Two equal blades face each other in a rebar cutter and part bar of 4 to 20 mm with 127 kN; with two in each tool, 6,000 are needed a year. Each stands on a flat seat with a 10 mm hole, at least 13 mm deep and opened to 11.2 at its mouth, and an M5 screw reaches into that hole from the side, 6 mm below the seat. The seats are 61.5 mm apart when open and 40.25 when closed. The open gap must be at least 21 mm, and the edges must never touch. The blades run in a slot 32 mm wide whose floor lies 14.5 below the hole's axis, flat for 11 mm either side of the middle. Behind the moving blade the floor curves up with R16 over 11 mm, ending 1 mm behind its open seat. Bar rests 13.7 below the axis. The moving blade must also keep its round ram from turning.

With 20 mm from back to edge, the blades open to 21.5 mm and stop 0.25 apart. I mill them from C45, harden to 50 HRC and grind the bevels. The edge is a 90 degree wedge, 60 degrees further back, with a 0.3 mm land so that it does not roll over.

For all but thin bar, the thrust must pass through the back, not the stem. An 8 mm bar has its centre 9.7 below the axis, so the back bears down to 9.65. Below that, a 30 degree bevel clears the curve of the slot's floor. The block is 22 wide, and its flat foot runs 0.35 over the floor, which stops the ram from turning more than about 2 degrees.

The stem, 9.9 x 12 mm, only locates the blade. It has R0.5 at its root and a flat 4 mm off its axis for the screw. The step to the wedge has R1.

The model, in FreeCAD:

```python
"""Blade. Its back lies in x = 0 and its edge points to +x."""

import math
import FreeCAD as App
import Part
from FreeCAD import Vector

SLOT_FLOOR = -14.5
BLADE_L, BLADE_TOP, BLADE_STEP, FACET_L, BEVEL_L = 20, 17.5, 9.5, 6, 3.5
BLADE_T, BLADE_CHAMFER, FACET_ANGLE, STEP_R, EDGE_LAND = 22, 2, 30, 1, 0.3  # the land keeps the edge from rolling over
HEEL_BEVEL, HEEL_ANGLE = 4.5, 30  # clears the sweep of the slot's floor, and leaves the back bearing behind the bar
BLADE_FOOT = SLOT_FLOOR + 0.35  # runs just over the slot's floor and keeps the ram from turning
BEVEL_HALF = BEVEL_L + EDGE_LAND / 2
WEDGE_HALF = BEVEL_HALF + FACET_L * math.tan(math.radians(FACET_ANGLE))
TANG_D = 9.9
TANG_L = 12
TANG_R = 0.5
FLAT_Y, FLAT_W, FLAT_AT = 4, 6, 6  # on the tang, for the screw

half, facet = BLADE_T / 2, BLADE_L - BEVEL_L
side = [(0, half - BLADE_CHAMFER), (BLADE_CHAMFER, half), (BLADE_STEP, half), (BLADE_STEP, WEDGE_HALF),
        (facet - FACET_L, WEDGE_HALF), (facet, BEVEL_HALF), (BLADE_L, EDGE_LAND / 2)]
outline = [Vector(x, y, BLADE_FOOT) for x, y in side + [(x, -y) for x, y in reversed(side)]]
blade = Part.Face(Part.makePolygon(outline + outline[:1])).extrude(Vector(0, 0, BLADE_TOP - BLADE_FOOT))
step_corners = [
    e for e in blade.Edges
    if abs(e.CenterOfMass.x - BLADE_STEP) < 0.1 and abs(e.CenterOfMass.y) < WEDGE_HALF + 0.1
]
blade = blade.makeFillet(0.99 * STEP_R, step_corners)

heel_points = [
    Vector(0, -BLADE_T, BLADE_FOOT),
    Vector(HEEL_BEVEL / math.tan(math.radians(HEEL_ANGLE)), -BLADE_T, BLADE_FOOT),
    Vector(0, -BLADE_T, BLADE_FOOT + HEEL_BEVEL),
]
heel = Part.Face(Part.makePolygon(heel_points + heel_points[:1])).extrude(Vector(0, 2 * BLADE_T, 0))
tang = Part.makeCylinder(TANG_D / 2, TANG_L, Vector(0, 0, 0), Vector(-1, 0, 0))
blade = blade.cut(heel).fuse(tang).removeSplitter()
tang_root = [e for e in blade.Edges if e.CenterOfMass.Length < 0.01]
blade = blade.makeFillet(TANG_R, tang_root)

flat = Part.makeBox(
    FLAT_W, TANG_D, 2 * TANG_D,
    Vector(-FLAT_AT - FLAT_W / 2, -FLAT_Y - TANG_D, -TANG_D),
)
flat = flat.makeFillet(STEP_R, [e for e in flat.Edges if e.BoundBox.ZLength > TANG_D])

result = blade.cut(flat)
Part.show(result)
```
